A column of natural rubber, 62 mm outside and 20 mm inside, carries an air spring and needs a rigid foot that it can be vulcanised to. The foot stands on a flat steel base, round a post whose collar is 19.9 mm in diameter. Four M6 screws on a 33 mm circle come up 6 mm through the base. Air at up to 0.7 MPa surrounds the post and must not escape between foot and base. The column presses down with 1.7 kN and pushes sideways with up to about 200 N. It works indoors; make 600 a year.

The rubber needs a clean steel face as large as itself, and the base needs a seal outside the screws. I turn a ring of S235, 62 mm outside and 20 mm inside, 8 mm thick, and phosphate it. The bore fits the post's collar with 0.1 mm of play and so centres the column.

The M6 threads go right through. The screws reach 6 mm, which leaves 2 mm before the rubber. During the cure each thread must be plugged with a set screw, flush with the upper face and taken out from below afterwards; otherwise the rubber runs down the thread and blocks it.

A face groove in the underside takes a 48 x 2.5 O-ring. It is 2.0 mm deep, so the ring is squeezed by 20%, and 3.25 mm wide. About 4 mm of metal is left on each side of it, toward the threads and toward the rim.

At 0.7 MPa the air inside the seal lifts with at most 0.7 x π x 26.9² = 1.6 kN, or 400 N a screw, even without the column's load.

The part in CadQuery (millimetres):

```python
"""Mount plate."""

import cadquery as cq

EDGE = 0.5
MOUNT_SEAL = (48, 2.5)
GROOVE_DEPTH, GROOVE_WIDTH = 0.8, 1.3  # of the cord
NECK_D = 62
MOUNT_PLATE_T = 8
MOUNT_THREAD = 6
SHEAR = 3
POST_D = 14
MOUNT_BORE = POST_D + 2 * SHEAR
PISTON_CIRCLE = 33


def face_groove(seal):
    """A face groove for an O-ring, cut upward from the XY plane."""
    bore, cord = seal
    r, half = (bore + cord) / 2, GROOVE_WIDTH * cord / 2
    return cq.Workplane("XY").circle(r + half).circle(r - half).extrude(GROOVE_DEPTH * cord)


plate = (
    cq.Workplane("XY")
    .circle(NECK_D / 2)
    .circle(MOUNT_BORE / 2)
    .extrude(MOUNT_PLATE_T)
    .faces("<Z")
    .edges()
    .chamfer(EDGE)
    .cut(face_groove(MOUNT_SEAL))
    .faces(">Z")
    .workplane(origin=(0, 0, MOUNT_PLATE_T))
    .polarArray(PISTON_CIRCLE / 2, 0, 360, 4)
    .hole(MOUNT_THREAD)
)

result = plate
```
